This part carries the four motors of a small indoor blimp under its hull. Datum: x to the right, y toward the nose, z up.

- Two motors seat at (±49, −2.5, 0), facing aft. Two seat at (±58.5, 31, 0), facing outward and 8° upward.
- Each motor base is 12.6 mm across and takes three M1.4 × 4 screws on a 6.6 mm circle, in threads 1.8 mm deep. The shaft, with a 2.8 mm clip on it, stands 0.9 mm out behind.
- A hand driver must reach every screw in a straight line.
- The hull's saddle has a socket opening downward at z 41.5, centred on x = y = 0: 14.7 × 5.3 mm, 7.6 mm deep, its front corners cut by 1.6 mm.
- A battery socket, 8 × 6 × 3.6 mm, is glued on around (−4, 2.5, 16.5), its mouth to the right and 20° down.
- Each motor gives 0.39 N, and its base may reach 70 °C.
- Every gram costs payload. Ten are needed a year.

Ten light frames a year with seats facing three ways suit filament printing. ASA stands the 70 °C at the motor bases.

I print it on its aft face. Bar and post then bend along the layers, and the side cheeks stand upright. The cheeks' windows have ends chamfered at 45° and the motor pads have sloping flanks, so neither needs support.

The bar is a channel with 1.2 mm walls, 5 mm deep and open to the front, where the driver reaches the aft motors. Pads of 2.4 mm leave 1.6 mm of each 4 mm screw in the motor's thread, and a 3.6 mm bore clears the shaft's clip. Gussets run on from the bar's flanges to stiffen the cheeks.

The post is 16 × 5 mm with three windows. At the highest, 0.78 N × 39.6 mm bends 5.6 × 5 mm of plastic to 1.3 MPa. Its tenon has 0.15 mm of play a side for the epoxy that holds it in the saddle, and cut front corners that let it in one way only. A small ledge gives the battery socket a second face for glue.

CAD program (CadQuery, mm):

```python
"""Motor frame."""

import math
import cadquery as cq

BAR_H, WEB_T, POST_T = 16, 1.2, 5
AFT_FACE = -POST_T / 2
BAR_WINDOW_H, BAR_WINDOW_Z, WINDOW_R = 11.4, 0.5, 1.2
MID_WINDOW_W, SIDE_WINDOW_W, SIDE_WINDOW_X = 19, 13, 27.5
POST_W, POST_TOP, POST_ROOT_R = 16, 41.5, 2
POST_WINDOW_W, POST_WINDOW_H, POST_WINDOW_Z, POST_WINDOW_PITCH = 10.4, 7.2, 25, 11
TENON_W = 14.4
TENON_H = 7
TENON_KEY = 1.5
LEAD_IN = 0.5
TENON_WINDOW_W, TENON_WINDOW_H = 8, 3.4
INNER_X, INNER_CLOCK = 49, 45
CHEEK_X, END_Y, CHEEK_LEAN = 58.5, 31, 8
CHEEK_WINDOW_Y, CHEEK_WINDOW_L, CHEEK_WINDOW_H = 14, 17, 10
GUSSET_W, GUSSET_END_W, BAR_FLANGE_T = 9, 3, 1.2
SEAT_PCD, SEAT_HOLE, SEAT_BORE, SEAT_START, SEAT_D, SEAT_T = 6.6, 1.7, 3.6, 30, 10.4, 2.4
CELL_PLUG = dict(poles=2, pitch=2.5, w=6, h=3.6, mouth=4, back=4, grip=7)  # A30, the 15 A form of BT2.0
CELL_SOCKET_X, CELL_SOCKET_Z, CELL_SOCKET_TILT, LEDGE_T = -4, 16.5, 20, 1.2  # on the post, where fingers reach it
CELL_SOCKET_SEAT = cq.Plane((CELL_SOCKET_X, AFT_FACE + POST_T, CELL_SOCKET_Z), (1, 0, 0), (0, 1, 0)).rotated((0, 0, CELL_SOCKET_TILT))
LEFT_CHEEK, RIGHT_CHEEK = (cq.Plane((way * CHEEK_X, END_Y, 0), (0, way, 0), (way, 0, 0)).rotated((-CHEEK_LEAN, 0, 0)) for way in (-1, 1))
LEFT_END_CLOCK = -120
SEATS = [
    LEFT_CHEEK.rotated((0, 0, LEFT_END_CLOCK)),
    cq.Plane((-INNER_X, AFT_FACE, 0), (1, 0, 0), (0, -1, 0)).rotated((0, 0, -INNER_CLOCK)),
    cq.Plane((INNER_X, AFT_FACE, 0), (1, 0, 0), (0, -1, 0)).rotated((0, 0, INNER_CLOCK)),
    RIGHT_CHEEK,
]


def gable_window(length, width):
    """A window along y whose ends are chamfered at 45 degrees, so that it prints upright without support."""
    return cq.Sketch().rect(width, length).vertices().chamfer(width * 0.3)


def tenon():
    """The post's tenon in plan; its fore corners are cut off, so that it goes in one way only."""
    return cq.Sketch().rect(TENON_W, POST_T).vertices(">Y").chamfer(TENON_KEY)


def windows(width, height, points):
    """Cutters for round-cornered windows through the bar or the post, centred on points (x, z)."""
    return (
        cq.Workplane("XZ", origin=(0, AFT_FACE, 0))
        .pushPoints(points)
        .rect(width, height)
        .extrude(-POST_T)
        .edges("|Y")
        .fillet(WINDOW_R)
    )


fore, past = AFT_FACE + POST_T, CHEEK_X + SEAT_T

# the cheeks run forward, so that the end propellers clear the inner ones
cheek = (
    cq.Workplane("YZ", origin=(past, 0, 0))
    .moveTo(AFT_FACE, -BAR_H / 2)
    .lineTo(END_Y, -BAR_H / 2)
    .threePointArc((END_Y + BAR_H / 2, 0), (END_Y, BAR_H / 2))
    .lineTo(AFT_FACE, BAR_H / 2)
    .close()
    .extrude(-3 * SEAT_T)
)
cheek = cheek.cut(
    cq.Workplane(cq.Plane((past, CHEEK_WINDOW_Y, 0), (0, 0, 1), (1, 0, 0)))
    .placeSketch(gable_window(CHEEK_WINDOW_L, CHEEK_WINDOW_H))
    .extrude(-3 * SEAT_T)
)
cheek = cheek.cut(
    cq.Workplane(RIGHT_CHEEK).workplane(offset=-WEB_T).rect(4 * END_Y, 4 * END_Y).extrude(-3 * SEAT_T)
)
# each flange of the bar runs on along the cheek as a gusset
for way in (-1, 1):
    z = way * (BAR_H - BAR_FLANGE_T) / 2
    outside = CHEEK_X - z * math.tan(math.radians(CHEEK_LEAN))
    cheek = cheek.union(
        cq.Workplane("XY", origin=(0, 0, z))
        .polyline([(past, fore), (past, END_Y), (outside - WEB_T / 2, END_Y), (outside - GUSSET_END_W, END_Y - GUSSET_END_W),
                   (outside - GUSSET_W, fore)])
        .close()
        .extrude(BAR_FLANGE_T / 2, both=True)
    )

# the bar is a channel, open toward the nose; its flanges are as deep as the post
frame = cq.Workplane("XZ", origin=(0, AFT_FACE, 0)).rect(2 * past, BAR_H).extrude(-WEB_T)
flanges = (
    cq.Workplane("XZ", origin=(0, AFT_FACE, 0))
    .rarray(1, BAR_H - BAR_FLANGE_T, 1, 2)
    .rect(2 * past, BAR_FLANGE_T)
    .extrude(-POST_T)
)
ribs = (
    cq.Workplane("XZ", origin=(0, AFT_FACE, 0))
    .rarray(MID_WINDOW_W + WEB_T, 1, 2, 1)
    .rect(WEB_T, BAR_H)
    .extrude(-POST_T)
)
post = (
    cq.Workplane("XZ", origin=(0, AFT_FACE, 0))
    .center(0, (BAR_H / 2 + POST_TOP) / 2)
    .rect(POST_W, POST_TOP - BAR_H / 2)
    .extrude(-POST_T)
)
frame = (
    frame.union(flanges)
    .union(ribs)
    .union(post)
    .edges(cq.selectors.BoxSelector((-POST_W / 2 - 0.1, -0.1, BAR_H / 2 - 0.1), (POST_W / 2 + 0.1, 0.1, BAR_H / 2 + 0.1)))
    .fillet(POST_ROOT_R)
)

frame = frame.union(cheek).union(cheek.mirror("YZ"))
beyond = cq.Workplane(RIGHT_CHEEK).rect(4 * END_Y, 4 * END_Y).extrude(3 * SEAT_T)
frame = frame.cut(beyond).cut(beyond.mirror("YZ"))

frame = frame.union(
    cq.Workplane("XY", origin=(0, 0, POST_TOP))
    .placeSketch(tenon())
    .extrude(TENON_H)
    .faces(">Z")
    .edges()
    .chamfer(LEAD_IN)
)

frame = (
    frame.cut(windows(MID_WINDOW_W, BAR_WINDOW_H, [(0, BAR_WINDOW_Z)]))
    .cut(windows(SIDE_WINDOW_W, BAR_WINDOW_H, [(way * SIDE_WINDOW_X, BAR_WINDOW_Z) for way in (-1, 1)]))
    .cut(windows(POST_WINDOW_W, POST_WINDOW_H, [(0, POST_WINDOW_Z + i * POST_WINDOW_PITCH) for i in (-1, 0, 1)]))
    .cut(windows(TENON_WINDOW_W, TENON_WINDOW_H, [(0, POST_TOP + TENON_H / 2)]))
)

# a ledge on the lowest rung gives the cell's socket a second face to be glued to
frame = frame.union(
    cq.Workplane(CELL_SOCKET_SEAT)
    .center(0, -(CELL_PLUG["w"] + LEDGE_T) / 2)
    .rect(CELL_PLUG["back"] + CELL_PLUG["mouth"], LEDGE_T)
    .extrude(CELL_PLUG["h"])
)

# motor seats; the pads' flanks slope, so that they print without support
for seat in SEATS:
    pad = cq.Solid.makeCone(
        SEAT_D / 2, SEAT_D / 2 + SEAT_T - WEB_T, SEAT_T - WEB_T, seat.toWorldCoords((0, 0, -SEAT_T)), seat.zDir
    )
    holes = (
        cq.Workplane(seat)
        .circle(SEAT_BORE / 2)
        .polarArray(SEAT_PCD / 2, SEAT_START, 360, 3)
        .circle(SEAT_HOLE / 2)
        .extrude(-SEAT_T)
    )
    frame = frame.union(cq.Workplane(obj=pad)).cut(holes)

result = frame
```
